Please design the guard that keeps a beginner's quadcopter off the walls and covers its electronics. Measure from the craft's centre, with z = 0 on the ground.

Four propellers sweep 136.4 mm each, on axes at x and y = ±82.5, with their tips between z = 52 and 57. The chassis offers four posts, 44.5 mm out on the x and y axes. Each has a 4.2 mm cup with its floor at z = 46, and takes a 1.7 x 6 screw from below whose head seats at z = 44.8. An aerial reaches z = 67 within 20 mm of the centre. A 3 mm lamp with a 3.8 mm flange must look forward from the front edge, and its two 0.6 mm leads run back to the centre.

A 20 N sideways push from behind must not bring the guard into the blades. Stay inside 400 x 400 x 80 mm and keep it light, since it is the largest piece on board. Yearly need: 100,000.

Weight and toughness point to PP, at 0.9 g/cm³. One moulding joins four rings and a dome, so neighbouring rings brace each other and four screws hold everything.

The ring bore is 150 mm, which leaves 6.8 mm at the blade tips for the ring to give under the push. Each ring is a channel open below, with 1.1 mm walls and a 0.8 mm skin. An open channel twists easily, so zigzag ribs close it. Cross ribs tie each screw boss to both duct walls, and the rear duct walls thicken to 1.7 mm over three runs where a knock bends them most. The clearance left at 20 N is small and has to be tested.

The dome rises to z = 70, over the aerial. The lamp snaps into a keyhole lug, and forks under the front bridge hold its leads. Everything draws from the mould without slides. A bevel at the root of each duct wall leads the melt round its ring from a single sprue on the crown. Fins, side pads and half wheels are styling.

The part in CadQuery (millimetres):

```python
"""Guard."""

import math
import cadquery as cq

ROTOR_AT = 82.5  # each rotor axis from the middle, along x and along y
LIP_Z = 56  # top of the rings and of the propeller hubs
REACH = ROTOR_AT * math.sqrt(2)
ROTORS = {"front left": (45, -1, 100), "front right": (-45, 1, 88), "rear right": (-135, -1, 137), "rear left": (135, 1, 127)}
DRAFT, FINE_DRAFT = 1, 0.7
WALL = 1
LEAD_IN = 0.3
LED_PRESS = 0.06
PLAY, SLIP = 0.1, 0.2  # clearance of mouldings: on one side; on a diameter
BODY_SCREW = dict(d=1.7, length=6, head=3.2, high=1.4, pilot=1.35, clear=2.1)
BOSS_D = 3.8
RING_BORE_R, RING_R, RING_H = 75, 83.5, 6
RING_LIP, RING_SLOPE = 1, 15  # rounded lip of the duct wall; fall of the shoulder outside it
GUARD_WALL, GUARD_SKIN = 1.1, 0.8  # dome and upright walls; shoulders
FLOW_LEADER = 0.5  # a bevel in the root of each duct wall leads the melt round its ring
TRUSS_T, TRUSS_DRAFT = 0.8, 0.5  # zigzag ribs keep the open channels from twisting
BRIDGE_TRUSS = (50, 68, 83, 98, 114)  # where they meet the duct walls along a bridge
STOUT_WALL, STOUT_ARC, STOUT_AT = 1.7, 30, (35, 180, 235)  # thicker runs of the rear left duct wall, and their headings
CROTCH_R = 20
FLAT_R, FLAT_REACH = 86.5, 60  # the shoulders end in flats round the dome
DOME_R, DOME_RISE, DOME_SKIRT, DOME_BLEND = 40.5, 14, 1, 3
PAD_R, PAD_ARC, PAD_RISE, PAD_CORNER = 86.5, 50, 0.4, 1.5
STUDS, STUD_STEP, STUD_AT, STUD_D, STUD_NECK, STUD_H = 5, 10, 80.5, 4.6, 3.2, 0.6
WHEEL_R, WHEEL_FACE, ARCH_FACE = 10, 85.5, 79.5  # half wheel and its arch, from the ring's axis
ARCH_R, ARCH_H = 20, 11.5
NOTCH_W, NOTCH_FLARE = 36, 12
TREADS, TREAD_STEP, TREAD_ARC, TREAD_H = 7, 20, 11, 0.5
FIN_PLAN = [(150, 64), (172, 43), (174, 45), (181, 124), (179, 126), (152, 86)]
FIN_NOSE, FIN_SWEEP = (172.5, 44), 5.5
FIN_T, FIN_CURL, FIN_DROP = 0.8, 7, 6
POST_AT = 44.5
GUARD_BOSS_Z = 46
NOSE_X, NOSE_Z, LUG_T, LUG_W = 122.2, 48.8, 2.5, 5.2
LED_CATCH, LED_STOP_L, LED_STOP_W = 0.22, 3, 1.4  # the prongs' barbs strip off the core
WIRE_RIBS, WIRE_RIB_W, WIRE_SLOT, WIRE_RIB_DROP = BRIDGE_TRUSS[1::2], 4, 1.1, 1.5
FRONT_TRUSS = [(-58, 90 - PAD_ARC / 2, 16, RING_R), (90 - PAD_ARC / 2, 90 + PAD_ARC / 2, 6, PAD_R), (90 + PAD_ARC / 2, 148, 4, RING_R)]
REAR_TRUSS = [(32, 76, 6, RING_R), (104, 238, 18, RING_R)]
RIM_Z = LIP_Z - RING_H
LED_D = 3
LED_FLANGE_T = 1


def lean(height, angle=DRAFT):
    return abs(height) * math.tan(math.radians(angle))


def polar(r, angle):
    return r * math.cos(math.radians(angle)), r * math.sin(math.radians(angle))


def spot(x, y, angle=0):
    """A place in plan, turned about Z."""
    return cq.Location((x, y, 0), (0, 0, 1), angle)


def placed(body, places):
    """Copies of a body, one at each place."""
    return cq.Workplane().newObject([body.val().moved(place) for place in places])


def turned(*profile):
    """A solid of revolution about Z through (r, z) points."""
    return cq.Workplane("XZ").polyline(list(profile)).close().revolve(360, (0, 0, 0), (0, 1, 0))


def peg(d, z0, z1, draft=DRAFT, tip=0):
    """A round boss or pin, d across at z0, that narrows toward z1 and ends in a chamfer of tip."""
    r, way = d / 2 - lean(z1 - z0, draft), math.copysign(1, z1 - z0)
    end = [(r, z1 - way * tip), (r - tip, z1)] if tip else [(r, z1)]
    return turned((0, z0), (d / 2, z0), *end, (0, z1))


def bore(d, z0, z1, draft=0, mouth=LEAD_IN):
    """The room of a hole that is entered at z0, with its lead-in."""
    way = math.copysign(1, z1 - z0)
    return turned((0, z0), (d / 2 + mouth, z0), (d / 2, z0 + way * mouth), (d / 2 - lean(z1 - z0, draft), z1), (0, z1))


def pilot(screw, z0, z1):
    """The cored hole for a thread-forming screw, at its size half way down."""
    return bore(screw["pilot"] + lean(z1 - z0, FINE_DRAFT), z0, z1, FINE_DRAFT)


def drafted(plan, z0, z1, draft=DRAFT):
    """A sketch drawn from z0 to z1, narrowing on the way."""
    body = cq.Workplane().placeSketch(plan).extrude(abs(z1 - z0), taper=draft)
    if z1 < z0:
        body = body.mirror("XY")
    return body.translate((0, 0, z0))


def lofted(plan, inset, z0, z1):
    """A rounded outline, given as a function of its inset, drawn from z0 to z1 with draft."""
    low = plan(inset).moved(cq.Location((0, 0, z0)))
    high = plan(inset + lean(z1 - z0)).moved(cq.Location((0, 0, z1)))
    return cq.Workplane(obj=cq.Solid.makeLoft([low, high], True))


def oblong(x0, x1, width):
    return cq.Sketch().push([((x0 + x1) / 2, 0)]).rect(x1 - x0, width)


RING_PLACES = [spot(*polar(REACH, heading)) for heading, _, _ in ROTORS.values()]
PAD_PLACES = [spot(ROTOR_AT, side * ROTOR_AT, side * 90) for side in (1, -1)]
WHEEL_PLACES = [spot(-ROTOR_AT, side * ROTOR_AT, side * 90) for side in (1, -1)]
FIN_PLANE = cq.Plane((*FIN_NOSE, RIM_Z + FIN_T), (*polar(1, -FIN_SWEEP), 0), (*polar(1, -90 - FIN_SWEEP), 0))


def shoulder_z(r):
    return LIP_Z - lean(r - RING_BORE_R - RING_LIP, RING_SLOPE)


def pad_plan(inset):
    """Part of a ring, centred on +X, with rounded corners."""
    r0, r1 = RING_BORE_R - 5 + inset, PAD_R - inset
    a0, a1 = (PAD_ARC / 2 - math.degrees(math.asin(inset / r)) for r in (r0, r1))
    outline = (
        cq.Workplane()
        .moveTo(*polar(r0, -a0))
        .lineTo(*polar(r1, -a1))
        .threePointArc((r1, 0), polar(r1, a1))
        .lineTo(*polar(r0, a0))
        .threePointArc((r0, 0), polar(r0, -a0))
        .close()
        .val()
    )
    return outline.fillet2D(PAD_CORNER - inset, outline.Vertices())


def guard_plan(inset):
    """The outline round the four rings and their crotches."""
    swing = math.degrees(math.asin(ROTOR_AT / (RING_R + CROTCH_R)))  # where a ring runs into its crotch
    crotch = ROTOR_AT + polar(RING_R + CROTCH_R, swing)[0] - CROTCH_R - inset

    def on_ring(turn, angle):
        (x, y), (u, v) = polar(REACH, turn + 45), polar(RING_R - inset, angle)
        return x + u, y + v

    outline = cq.Workplane().moveTo(*on_ring(0, -swing))
    for turn in range(0, 360, 90):
        outline = outline.threePointArc(on_ring(turn, turn + 45), on_ring(turn, turn + 90 + swing))
        outline = outline.threePointArc(polar(crotch, turn + 90), on_ring(turn + 90, turn + 90 - swing))
    return outline.close().val()


def notch_plan(inset):
    """The notch in a rear ring for its half wheel."""
    half, face = NOTCH_W / 2 + inset / 2, ARCH_FACE - inset
    return cq.Sketch().polygon(
        [(face, -half), (face + NOTCH_FLARE, -half - NOTCH_FLARE), (face + NOTCH_FLARE, half + NOTCH_FLARE), (face, half), (face, -half)]
    )


def half_wheel(r, face, sunk=0):
    """What stands above the rim's plane of a drum whose axis runs along X, sunk below that plane; its outer face has draft."""
    drum = cq.Workplane("YZ", origin=(0, 0, RIM_Z - sunk)).circle(r).extrude(face + 1)
    return drum.intersect(drafted(oblong(RING_BORE_R - 5, face, 3 * r), RIM_Z, RIM_Z + 2 * r))


def dome(inset):
    r, top, edge = DOME_R - inset, LIP_Z + DOME_RISE - inset, LIP_Z + DOME_SKIRT - inset / 2
    brow = (r - lean(edge - RIM_Z), edge)
    crown_r = (brow[0] ** 2 + (top - edge) ** 2) / (2 * (top - edge))
    x, z = polar(crown_r, 90 - math.degrees(math.asin(brow[0] / crown_r)) / 2)
    outline = (
        cq.Workplane()
        .moveTo(0, top)
        .lineTo(0, RIM_Z)
        .lineTo(r, RIM_Z)
        .lineTo(*brow)
        .threePointArc((x, top - crown_r + z), (0, top))
        .close()
        .val()
    )
    profile = cq.Sketch().face(outline).vertices(cq.selectors.NearestToPointSelector((*brow, 0))).fillet(DOME_BLEND - inset).reset()
    return cq.Workplane("XZ").placeSketch(profile).revolve(360, (0, 0, 0), (0, 1, 0))


def shoulder(skin):
    """The cone that falls away from a duct, with its rounded lip; with a skin, the cone under it."""
    far, lip, drop = RING_R + CROTCH_R * 0.7, RING_BORE_R + RING_LIP, skin / math.cos(math.radians(RING_SLOPE))
    brim = (lip, LIP_Z - drop) if skin else (lip - RING_LIP, LIP_Z - RING_LIP)
    profile = (
        cq.Workplane("XZ")
        .moveTo(*brim)
        .lineTo(0, brim[1])
        .lineTo(0, RIM_Z - 2)
        .lineTo(far, RIM_Z - 2)
        .lineTo(far, shoulder_z(far) - drop)
        .lineTo(lip, LIP_Z - drop)
    )
    if not skin:
        u, v = polar(RING_LIP, 135)
        profile = profile.threePointArc((lip + u, LIP_Z - RING_LIP + v), brim)
    return profile.close().revolve(360, (0, 0, 0), (0, 1, 0))


def guard_body(wall=0, skin=0):
    """The guard as a solid, before its ducts are cut; with walls and a skin, the room under them."""
    notch = drafted(notch_plan(wall), RIM_Z, LIP_Z + 1, -DRAFT)
    outside = lofted(guard_plan, wall, RIM_Z, LIP_Z + 1).cut(placed(notch, WHEEL_PLACES))
    pad = lofted(pad_plan, wall, RIM_Z, LIP_Z + PAD_RISE - skin)
    return (
        peg(2 * FLAT_REACH, RIM_Z - 2, shoulder_z(FLAT_R) - skin)
        .union(placed(shoulder(skin), RING_PLACES))
        .intersect(outside)
        .union(dome(wall))
        .union(placed(pad, PAD_PLACES))
        .union(placed(half_wheel(ARCH_R - wall, ARCH_FACE - PLAY - wall, ARCH_R - ARCH_H), WHEEL_PLACES))
        .union(placed(half_wheel(WHEEL_R - skin, WHEEL_FACE - wall), WHEEL_PLACES))
    )


def zigzag(nodes, top=LIP_Z):
    """Drafted ribs from each point to the next, down to the rim's plane."""
    ribs = []
    for (x0, y0), (x1, y1) in zip(nodes, nodes[1:]):
        rib = drafted(oblong(0, math.hypot(x1 - x0, y1 - y0), TRUSS_T + 2 * lean(top - LIP_Z, TRUSS_DRAFT)), top, RIM_Z, TRUSS_DRAFT)
        ribs.append(rib.val().moved(spot(x0, y0, math.degrees(math.atan2(y1 - y0, x1 - x0)))))
    return ribs


def trusses():
    """The ribs under the free arcs of the rings, under their notches and under the four bridges."""
    inner, ribs = RING_BORE_R + GUARD_WALL / 2, []
    for x, runs in ((ROTOR_AT, FRONT_TRUSS), (-ROTOR_AT, REAR_TRUSS)):
        for first, last, count, outside in runs:
            nodes = [polar(outside - GUARD_WALL / 2 if k % 2 else inner, first + (last - first) * k / count) for k in range(count + 1)]
            for side in (1, -1):
                ribs += zigzag([(x + u, side * (ROTOR_AT + v)) for u, v in nodes])
    for side in (1, -1):  # the zigzag runs on into each notch, up to the end of its half wheel
        notch = zigzag([polar(inner, side * (90 - REAR_TRUSS[0][1])), (ARCH_FACE - GUARD_WALL / 2, side * (WHEEL_R - GUARD_SKIN / 2))], RIM_Z + ARCH_H)
        ribs += [rib.moved(place) for place in WHEEL_PLACES for rib in notch]
    aside = {x: ROTOR_AT - math.sqrt(inner**2 - (x - ROTOR_AT) ** 2) for x in (POST_AT, *BRIDGE_TRUSS)}
    bridge = zigzag([(x, (-1) ** k * aside[x]) for k, x in enumerate(BRIDGE_TRUSS)])
    bridge += zigzag([(POST_AT, aside[POST_AT]), (POST_AT, -aside[POST_AT])])  # a cross rib ties each screw boss to both duct walls
    ribs += [rib.moved(spot(0, 0, 90 * k)) for k in range(4) for rib in bridge]
    return cq.Workplane().newObject(ribs)


def duct_pads():
    """What the rear rings' duct walls are thicker by, inside the channel, where a knock bends them most."""
    corners = [(RING_BORE_R, -1), (RING_R, -1), (RING_R, 1), (RING_BORE_R, 1), (RING_BORE_R, -1)]
    wedge = cq.Sketch().polygon([polar(r, side * STOUT_ARC / 2) for r, side in corners])
    pad = peg(2 * (RING_BORE_R + STOUT_WALL + lean(RING_H)), LIP_Z, RIM_Z).intersect(drafted(wedge, LIP_Z, RIM_Z))
    return placed(pad, [spot(-ROTOR_AT, side * ROTOR_AT, side * heading) for side in (1, -1) for heading in STOUT_AT])


def fin():
    """The left fin: a shelf on the rim's plane whose leading edge curls down."""
    inner_r, rise = FIN_CURL - FIN_T, FIN_CURL - FIN_DROP
    (u0, v0), (u1, v1) = polar(FIN_CURL, 45), polar(inner_r, 45)
    blade = (
        cq.Workplane(FIN_PLANE)
        .moveTo(-ROTOR_AT, -FIN_T)
        .lineTo(-FIN_CURL, -FIN_T)
        .threePointArc((u1 - FIN_CURL, v1 - FIN_CURL), (math.sqrt(inner_r**2 - rise**2) - FIN_CURL, -FIN_DROP))
        .lineTo(math.sqrt(FIN_CURL**2 - rise**2) - FIN_CURL, -FIN_DROP)
        .threePointArc((u0 - FIN_CURL, v0 - FIN_CURL), (-FIN_CURL, 0))
        .lineTo(-ROTOR_AT, 0)
        .close()
        .extrude(2 * ROTOR_AT, both=True)
    )
    plan = cq.Sketch().polygon([*FIN_PLAN, FIN_PLAN[0]]).vertices().fillet(FIN_T).reset()
    return blade.intersect(cq.Workplane().placeSketch(plan).extrude(LIP_Z))


def treads():
    """Ribs across a half wheel, with upright flanks so that they leave the mould."""
    ribs = cq.Workplane(origin=(0, 0, RIM_Z))
    x0, x1 = ARCH_FACE - WALL, WHEEL_FACE - LEAD_IN
    for k in range(TREADS):
        angle = 90 + (k - TREADS // 2) * TREAD_STEP
        y0, y1 = (polar(WHEEL_R + TREAD_H / 2, angle + side * TREAD_ARC / 2)[0] for side in (1, -1))
        ribs = ribs.moveTo((x0 + x1) / 2, (y0 + y1) / 2).rect(x1 - x0, y1 - y0)
    return ribs.extrude(2 * WHEEL_R).intersect(half_wheel(WHEEL_R + TREAD_H, WHEEL_FACE))


def led_seat(length):
    """The keyhole into which the nose LED's barrel snaps from below, from the back of its lug forward."""
    neck, low = LED_D / 2 - LED_CATCH, NOSE_Z - LUG_W / 2 - PLAY
    side = [(LED_D / 2 + PLAY, low), (neck, NOSE_Z - neck), (neck, NOSE_Z)]
    barrel = cq.Workplane("YZ", origin=(NOSE_X - PLAY, 0, NOSE_Z)).circle((LED_D - LED_PRESS) / 2).extrude(length)
    entry = cq.Workplane("YZ", origin=(NOSE_X - PLAY, 0, 0)).polyline(side + [(-y, z) for y, z in side[::-1]]).close().extrude(length)
    return barrel.union(entry)


top, duct, root = LIP_Z + ARCH_H, RING_BORE_R + GUARD_WALL, LIP_Z - GUARD_SKIN
duct_wall = turned((0, RIM_Z), (duct, RIM_Z), (duct + lean(RING_H), root - FLOW_LEADER), (duct + lean(RING_H) + FLOW_LEADER, root),
                   (duct + lean(top - RIM_Z) + FLOW_LEADER, top), (0, top))
skirt = drafted(oblong(ARCH_FACE - GUARD_WALL, ARCH_FACE, 2 * WHEEL_R), RIM_Z + WHEEL_R, RIM_Z, TRUSS_DRAFT)
room = (
    guard_body(GUARD_WALL, GUARD_SKIN)
    .cut(placed(duct_wall, RING_PLACES))
    .cut(placed(skirt, WHEEL_PLACES))  # the skirt runs on through each half wheel
    .cut(duct_pads())
    .cut(trusses())
)

# keyhole studs on the side pads
neck_l = PAD_R - STUD_AT - LEAD_IN
stud = cq.Workplane().circle(STUD_D / 2).extrude(PAD_RISE + STUD_H)
stud = stud.union(cq.Workplane().moveTo(neck_l / 2, 0).rect(neck_l, STUD_NECK).extrude(PAD_RISE + STUD_H)).translate((0, 0, LIP_Z))
stud_angles = [STUD_STEP * (k - STUDS // 2) for k in range(STUDS)]
stud_places = [place * spot(*polar(STUD_AT, angle), angle) for place in PAD_PLACES for angle in stud_angles]

guard = (
    guard_body()
    .union(fin())
    .union(fin().mirror("XZ"))
    .union(placed(treads(), WHEEL_PLACES))
    .union(placed(stud, stud_places))
    .cut(placed(peg(2 * RING_BORE_R, RIM_Z, top, -DRAFT), RING_PLACES))  # the four ducts
    .cut(room)
)

flat = shoulder_z(FLAT_R)
posts = [spot(*polar(POST_AT, angle), angle) for angle in range(0, 360, 90)]
boss = peg(BOSS_D + 2 * lean(flat - GUARD_BOSS_Z), flat - GUARD_SKIN / 2, GUARD_BOSS_Z, tip=LEAD_IN)
guard = guard.union(placed(boss, posts)).cut(placed(pilot(BODY_SCREW, GUARD_BOSS_Z, flat + PLAY), posts))

for x in WIRE_RIBS:  # forks that keep the nose light's leads under the front bridge
    roof = shoulder_z(math.hypot(ROTOR_AT, x - ROTOR_AT)) - PLAY
    fork = (
        cq.Workplane(origin=(x, 0, RIM_Z - WIRE_RIB_DROP))
        .rarray(1, (WIRE_RIB_W + WIRE_SLOT) / 2, 1, 2)
        .rect(TRUSS_T, (WIRE_RIB_W - WIRE_SLOT) / 2)
        .extrude(roof - RIM_Z + WIRE_RIB_DROP, taper=-FINE_DRAFT)
    )
    guard = guard.union(fork)

lug_top = shoulder_z(math.hypot(ROTOR_AT, NOSE_X + LUG_T - ROTOR_AT)) - PLAY
stop = NOSE_X - LED_FLANGE_T - SLIP  # a rib between the LED's legs backs up its flange
guard = (
    guard.union(drafted(oblong(NOSE_X, NOSE_X + LUG_T, LUG_W), lug_top, NOSE_Z - LUG_W / 2, FINE_DRAFT))
    .cut(led_seat(LUG_T + 2 * WALL))
    .union(drafted(oblong(stop - LED_STOP_L, stop, LED_STOP_W), lug_top, NOSE_Z - WALL / 2, FINE_DRAFT))
)

result = guard
```
